A soft lithium polymer pouch lies in the middle of a small electronics pack, with a circuit board above it. This part protects the pouch from that board. Quantity: 50 a year.

Measured from the middle of the cell's front edge, x toward the rear:

- The cell is 21 mm long and 10 mm wide. Its first 4 mm are a taped protection circuit; the soft pouch lies behind.
- A hard spacer under the board presses down from x = 3 to x = 21 mm, over about 150 mm².
- Four terminal legs, 0.8 mm thick, point down at the pouch: two at x = 4.3 mm (y = -2.35 and 1.15) and two at x = 19.6 mm (y = -0.05 and 3.45).
- A finger may press on the board with 5 N.
- It must insulate, stay in place during assembly, and add as little height as possible.

Four metal legs above a soft pouch call for a hard, insulating skin. Foam would let a leg through, so I take PET film with transfer adhesive underneath, laser cut.

A thickness of 0.25 mm costs little height, and the film still lies stiffly enough to bridge small dips in the pouch. It is 10 mm wide, the full width of the cell, and 20 mm long, from x = 1.5 to x = 21.5 mm. That covers the whole soft part, and the spacer's ends land on the film and not on the pouch: 1.5 mm inside its front edge and 0.5 mm inside its rear edge.

With 5 N on the board, the spacer presses with 5 / 150 = 0.03 MPa, spread over the film. Corners of 0.5 mm radius keep sharp points off the pouch.

The model, in build123d:

```python
"""Cell guard. The origin is the middle of its underside, 11.5 mm behind the cell's front edge; z points up, to the board."""

from build123d import *

PAD_CORNER = 0.5
CELL_W = 10
GUARD_L = 20
GUARD_T = 0.25
length = GUARD_L
width = CELL_W
thickness = GUARD_T

with BuildPart() as part:
    with BuildSketch():
        RectangleRounded(length, width, PAD_CORNER)
    extrude(amount=thickness)

result = part.part
```
